- Closes a model servo and carries its upper shaft bearing, gear-pin heads, travel stops and mounting; 20,000 a year, outdoors.
- Datum: rim plane, body centre, x toward the shaft.
- Below: 40.3 x 20.2 deck; its lip is 38.5 x 18.4 to z 0.8, then 37.9 x 17.8 to z 1.3.
- Four 2 mm thread-forming screws at (±17.6, ±7.6) reach z 7.5.
- Frame: top face z 4, opening 41 x 20.5; rubber bushes on 48 x 10, necks 4.4 x 2.5.
- Shaft at x 10.3: bearing 6 x 10 x 2.5 from z 12.9, O-ring 6 x 1 on it.
- Brass bushes 3.5 x 2: x -0.7 from z 11.1; x -9.7 from z 12.05.
- Gears inside: 17 mm across to z 9.3 on the shaft; 13 mm to z 11.65 at x -0.7, its top dished to z 10.95 over the inner 10 mm, where the bush reaches in.
- 2 mm stop pin, radius 6.1, z 9.3 to 12.1: stop it 100 degrees either side of +x, against 177 N.
- Label 12 x 12 on top.

One part has to place a bearing, two pins, the stops and the mounting, so I mould it in PA6-GF30, which is stiff and takes thread-forming screws.

Walls of 1.05 mm leave the 17 mm gear about 0.45 mm at the sides and 0.2 mm at the end. Corner lands hold 1.75 mm pilots and give the screws 6.2 mm of thread. The rim is rebated in two steps for the deck's lip.

The bearing sits in a 10 mm seat with 0.1 mm of play above it. Over that, a 7.6 mm groove squeezes the O-ring by about a fifth. The bushes press into 3.46 mm seats in 6 mm bosses.

The stops are 2 mm ribs. The round pin meets their flat faces along a line 2.2 mm long, so at 177 N it dents them. At the 110 MPa or so that moist PA6-GF30 bears, it beds in until it lies on a strip 177 / (2.2 x 110) = 0.73 mm wide; that dent is 0.07 mm deep and shifts the stop by about 0.65 degree. A buttress behind each rib leads the push into the roof.

The ears are 2.5 mm thick, to suit the bushes' necks, with a rib along the middle. Their 4.4 mm holes open through 2.7 mm mouths, so the bushes squeeze in and stay. A raised pad gives the label a shallow seat.

The part in CadQuery (millimetres):

```python
"""Top cover."""

import math
import cadquery as cq

LENGTH, WIDTH, CORNER = 40.3, 20.2, 1.6
BASE_HEIGHT, CASE_HEIGHT, DECK_HEIGHT, COVER_HEIGHT = 2.9, 16.1, 5.2, 13.0
CASE_Z = BASE_HEIGHT
DECK_Z = CASE_Z + CASE_HEIGHT
COVER_Z = DECK_Z + DECK_HEIGHT
DRAFT, INNER_FILLET = 0.6, 0.35  # of the mouldings
FIT = 0.05  # play a side between the layers
LEAD_IN = 0.3
SCREW_X = 17.6
SCREW_Y = 7.6
STAGES = [(0.3, 10, 50, 0.35, 0.9, 0.03),  # the same ratio and centres as 12 : 60 at module 0.25, which is finer than the finest hob
          (0.3, 10, 50, 0.35, 0.9, 0.02), (0.4, 14, 31, 0.2, 1, 0.02), (0.4, 14, 41, 0.2, 1, 0.02)]
CENTRES = [m * (small + large) / 2 for m, small, large, *rest in STAGES]
OUTPUT_X = 10.3
MIDDLE_X = OUTPUT_X - CENTRES[3]
MOTOR_X = MIDDLE_X - CENTRES[0]
TRAVEL, OVERTRAVEL = 90, 10  # degrees commanded each way from neutral, and from there on to the stops
BUSH_D = 3.5
BUSH_LENGTH = 2.0
BUSH_PRESS = 0.04
BUSH_BOSS = 6.0
END_PLAY, TOP_PLAY, OUTPUT_PLAY = 0.05, 0.15, 0.1  # under each gear, under the cover's bushes, over the upper bearing
FIRST_Z = 25.0
FIRST_PINION_LENGTH = 3.2
SECOND_Z = 26.4
SECOND_PINION_FACE = 5.6
HAT_HEIGHT = 4.1
STUB_LENGTH = 1.3
THIRD_PINION_FACE = 5.6
THIRD_PINION_Z = FIRST_Z + FIRST_PINION_LENGTH + END_PLAY
THIRD_Z = THIRD_PINION_Z + THIRD_PINION_FACE
MIDDLE_BUSH_Z = THIRD_Z + STUB_LENGTH + TOP_PLAY
SECOND_BUSH_Z = SECOND_Z + HAT_HEIGHT + SECOND_PINION_FACE + TOP_PLAY
OUTPUT_Z = 27.0
SKIRT_HEIGHT = 1.2
OUTPUT_FACE = 5.3
SHOULDER_TOP = 10.1
BEARING_D = 10
BEARING_WIDTH = 2.5
RELIEF_D = 8.8
STOP_PIN_D = 2
OUTPUT_TOP = SKIRT_HEIGHT + OUTPUT_FACE
UPPER_BEARING_Z = OUTPUT_Z + SHOULDER_TOP
SEAL_GROOVE_D = 7.6
SEAL_GROOVE_HEIGHT = 1.1
CASE_PILOT = 1.75
LIP_INSET = 0.85
LIP_HEIGHT = 0.8
CREST_HEIGHT = 1.3
LEDGE_WIDTH, LEDGE_DEPTH, EDGE_BLEND = 0.35, 0.5, 0.2
BAND_LENGTH, BAND_PROUD = 2.2, 0.06  # under each ear a low band wraps the corners
BAND_LEAN = 3  # degrees: the mould's halves shut on each other along the bands' ends
PAD_R, PAD_HEIGHT, PAD_CHAMFER, PAD_START, PAD_RAMP = 9.35, 2.0, 0.8, -15.0, 1.8
LABEL_FROM, LABEL_TO, LABEL_WIDTH, LABEL_DEPTH, LABEL_ARC_R = -12.0, 3.6, 15.2, 0.1, 8.0
BOSS_D, BOSS_HEIGHT, CAP_D, CAP_HEIGHT, SHAFT_HOLE = 13.9, 1.5, 10.3, 0.8, 6.3
EAR_Z, EAR_THICK, EAR_WIDTH, EAR_SPAN, EAR_CORNER = 4.0, 2.5, 18.6, 53.4, 1.3
EAR_HOLE, EAR_MOUTH, EAR_PITCH_X, EAR_PITCH_Y = 4.4, 2.7, 48.0, 10.0  # the standard servo's mounting pattern
RIB_WIDTH, RIB_HEIGHT, RIB_LENGTH = 1.4, 2.2, 5.8
COVER_WALL, COVER_ROOF, COVER_LAND_R, BEARING_BOSS_D = 1.05, 1.2, 1.75, 12.4
STOP_THICK, STOP_FROM, STOP_GAP = 2.0, 5.3, 0.4
BUTTRESS_LENGTH, BUTTRESS_THICK, BUTTRESS_Y = 4.0, 1.2, 6.5
SCREW_PLACES = [(i * SCREW_X, j * SCREW_Y) for i in (-1, 1) for j in (-1, 1)]


def level(z):
    """A sketch plane at height z."""
    return cq.Workplane("XY", origin=(0, 0, z))


def outline(z, inset=0.0):
    """The body's plan at height z, set in all round."""
    plan = cq.Sketch().rect(LENGTH - 2 * inset, WIDTH - 2 * inset).vertices().fillet(max(CORNER - inset, 0.4))
    return level(z).placeSketch(plan)


def cylinder(x, z, d, height):
    """An upright cylinder on the centre line, standing at height z."""
    return level(z).center(x, 0).circle(d / 2).extrude(height)


def gear_room(z, height):
    """The drafted room inside the walls; a round land is left at each corner screw."""
    x, y = LENGTH / 2 - COVER_WALL, WIDTH / 2 - COVER_WALL
    r = COVER_LAND_R
    land_x, land_y = SCREW_X - r, SCREW_Y - r
    return (
        level(z)
        .moveTo(x, -land_y)
        .lineTo(x, land_y)
        .lineTo(SCREW_X, land_y)
        .tangentArcPoint((land_x, SCREW_Y), relative=False)
        .lineTo(land_x, y)
        .lineTo(-land_x, y)
        .lineTo(-land_x, SCREW_Y)
        .tangentArcPoint((-SCREW_X, land_y), relative=False)
        .lineTo(-x, land_y)
        .lineTo(-x, -land_y)
        .lineTo(-SCREW_X, -land_y)
        .tangentArcPoint((-land_x, -SCREW_Y), relative=False)
        .lineTo(-land_x, -y)
        .lineTo(land_x, -y)
        .lineTo(land_x, -SCREW_Y)
        .tangentArcPoint((SCREW_X, -land_y), relative=False)
        .close()
        .extrude(height, taper=DRAFT)
        .faces(">Z").edges().fillet(INNER_FILLET)
    )


def pad_body(z, height, radius, start, bevel):
    """The raised pad of the top cover, or the room in it: round about the output, with a ramp at the motor's end."""
    ramp = (
        cq.Workplane("XZ")
        .polyline([(start, z), (LENGTH, z), (LENGTH, z + height), (start + height * PAD_RAMP / PAD_HEIGHT, z + height)])
        .close()
        .extrude(WIDTH, both=True)
    )
    return (
        level(z)
        .center(OUTPUT_X - LENGTH / 2, 0)
        .slot2D(LENGTH + 2 * radius, 2 * radius)
        .extrude(height)
        .faces(">Z").edges().chamfer(bevel)
        .intersect(ramp)
    )


def ears():
    """Both ears, with their open holes and blended upper edges."""
    return (
        level(EAR_Z)
        .rect(EAR_SPAN, EAR_WIDTH)
        .extrude(EAR_THICK)
        .edges("|Z").fillet(EAR_CORNER)
        .rarray(EAR_PITCH_X, EAR_PITCH_Y, 2, 2)
        .circle(EAR_HOLE / 2)
        .cutBlind(EAR_THICK)
        .rarray(EAR_SPAN, EAR_PITCH_Y, 2, 2)
        .rect(EAR_SPAN - EAR_PITCH_X, EAR_MOUTH)
        .cutBlind(EAR_THICK)
        .faces(">Z").edges().fillet(EDGE_BLEND)
    )


def stop_ribs(z, width, height):
    """Two ribs, whose faces the stop pin meets a little beyond the commanded travel; together they span that width."""
    ribs = cq.Workplane("XY")
    for side in (-1, 1):
        ribs = ribs.union(
            cq.Workplane("XY")
            .box(WIDTH, STOP_THICK, height, centered=(False, True, False))
            .translate((0, side * (STOP_PIN_D + STOP_THICK) / 2, 0))
            .rotate((0, 0, 0), (0, 0, 1), side * (TRAVEL + OVERTRAVEL))
            .translate((OUTPUT_X, 0, z))
        )
    return (
        ribs
        .intersect(level(z).rect(LENGTH, width).extrude(height))
        .cut(cylinder(OUTPUT_X, z, 2 * STOP_FROM, height))
    )


def between_bands():
    """The stretch of the long walls that lies between the bands, from the rim up to the ears."""
    top = LENGTH / 2 - BAND_LENGTH
    bottom = top - EAR_Z * math.tan(math.radians(BAND_LEAN))
    return (
        cq.Workplane("XZ")
        .polyline([(-bottom, 0), (bottom, 0), (top, EAR_Z), (-top, EAR_Z)])
        .close()
        .extrude(2 * WIDTH, both=True)
    )


pad_top, ceiling = COVER_HEIGHT + PAD_HEIGHT, COVER_HEIGHT - COVER_ROOF
pad_ceiling, bearing = pad_top - COVER_ROOF, UPPER_BEARING_Z - COVER_Z

# The bands under the ears are drafted downward, the walls upward; a narrow ledge runs round the shoulder
cover = (
    outline(EAR_Z, -BAND_PROUD).extrude(-EAR_Z, taper=DRAFT)
    .cut(between_bands())
    .union(outline(0).extrude(COVER_HEIGHT - LEDGE_DEPTH, taper=DRAFT))
    .union(outline(COVER_HEIGHT - LEDGE_DEPTH, LEDGE_WIDTH).extrude(LEDGE_DEPTH))
    .faces(">Z").edges().fillet(EDGE_BLEND)
)

# Ears and their ribs
rib_z, rib_top = EAR_Z + EAR_THICK, RIB_HEIGHT + 0.1
rib_x = LENGTH / 2 + RIB_LENGTH
rib_top_x = rib_x - rib_top * RIB_LENGTH / RIB_HEIGHT
ear_ribs = (
    cq.Workplane("XZ")
    .polyline([(-rib_x, rib_z), (rib_x, rib_z), (rib_top_x, rib_z + rib_top), (-rib_top_x, rib_z + rib_top)])
    .close()
    .extrude(RIB_WIDTH / 2, both=True)
)
cover = cover.union(ears()).union(ear_ribs)

# Pad with the label's seat; bearing boss and seal cap
label = (
    level(pad_top - LABEL_DEPTH)
    .center((LABEL_FROM + LABEL_TO) / 2, 0)
    .rect(LABEL_TO - LABEL_FROM, LABEL_WIDTH)
    .extrude(LABEL_DEPTH)
    .edges("|Z").fillet(1.0)
    .cut(cylinder(OUTPUT_X, pad_top - LABEL_DEPTH, 2 * LABEL_ARC_R, LABEL_DEPTH))
)
cover = cover.union(pad_body(COVER_HEIGHT, PAD_HEIGHT, PAD_R, PAD_START, PAD_CHAMFER)).cut(label)
for d, z, height in ((BOSS_D, pad_top, BOSS_HEIGHT), (CAP_D, pad_top + BOSS_HEIGHT, CAP_HEIGHT)):
    cover = cover.union(cylinder(OUTPUT_X, z, d, height)).faces(">Z").edges().fillet(EDGE_BLEND)

# Gear room and the rebate for the deck's lip
pilots = (
    level(CREST_HEIGHT)
    .pushPoints(SCREW_PLACES)
    .circle(CASE_PILOT / 2)
    .extrude(ceiling - CREST_HEIGHT - 1, taper=DRAFT)
)
cover = (
    cover
    .cut(outline(0, LIP_INSET).extrude(LIP_HEIGHT + FIT))
    .cut(outline(0, COVER_WALL).extrude(CREST_HEIGHT))
    .cut(gear_room(CREST_HEIGHT, ceiling - CREST_HEIGHT))
    .cut(pad_body(ceiling, PAD_HEIGHT, PAD_R - COVER_ROOF, PAD_START + 0.6, PAD_CHAMFER / 2))
    .cut(pilots)
)

# Bosses for the pins' bushes
for x, z in ((MIDDLE_X, MIDDLE_BUSH_Z - COVER_Z), (MOTOR_X, SECOND_BUSH_Z - COVER_Z)):
    cover = (
        cover
        .union(cylinder(x, z + 0.1, BUSH_BOSS, pad_ceiling - z - 0.1))
        .cut(cylinder(x, z, BUSH_D - BUSH_PRESS, BUSH_LENGTH))
    )

# Two ribs that the stop pin meets
stop_z = OUTPUT_Z + OUTPUT_TOP + STOP_GAP - COVER_Z
cover = (
    cover
    .union(stop_ribs(stop_z, WIDTH - 1.4 * COVER_WALL, ceiling - stop_z))
    .union(stop_ribs(ceiling, 2 * (PAD_R - COVER_ROOF) + 0.2, PAD_HEIGHT))
)

# A buttress behind each rib takes the stall torque into the roof
buttress_x = OUTPUT_X - STOP_PIN_D / 2 - STOP_THICK - BUTTRESS_LENGTH / 2
cover = cover.union(
    level(stop_z)
    .pushPoints([(buttress_x, -BUTTRESS_Y), (buttress_x, BUTTRESS_Y)])
    .rect(BUTTRESS_LENGTH + 0.2, BUTTRESS_THICK)
    .extrude(pad_ceiling - stop_z)
)

# Seat of the upper bearing, groove of the O-ring, hole for the shaft
seat_top = bearing + BEARING_WIDTH + OUTPUT_PLAY
seat = [
    (0, bearing), (BEARING_D + 2 * LEAD_IN, bearing), (BEARING_D, bearing + LEAD_IN), (BEARING_D, seat_top), (RELIEF_D, seat_top),
    (SEAL_GROOVE_D, seat_top + 0.2), (SEAL_GROOVE_D, seat_top + SEAL_GROOVE_HEIGHT), (SHAFT_HOLE, seat_top + SEAL_GROOVE_HEIGHT),
    (SHAFT_HOLE, seat_top + 3), (0, seat_top + 3)]  # (diameter, z) corners
cover = (
    cover
    .union(cylinder(OUTPUT_X, bearing, BEARING_BOSS_D, pad_ceiling - bearing))
    .cut(
        cq.Workplane("XZ", origin=(OUTPUT_X, 0, 0))
        .polyline([(d / 2, z) for d, z in seat])
        .close()
        .revolve(360, (0, 0, 0), (0, 1, 0))
    )
)

result = cover
```
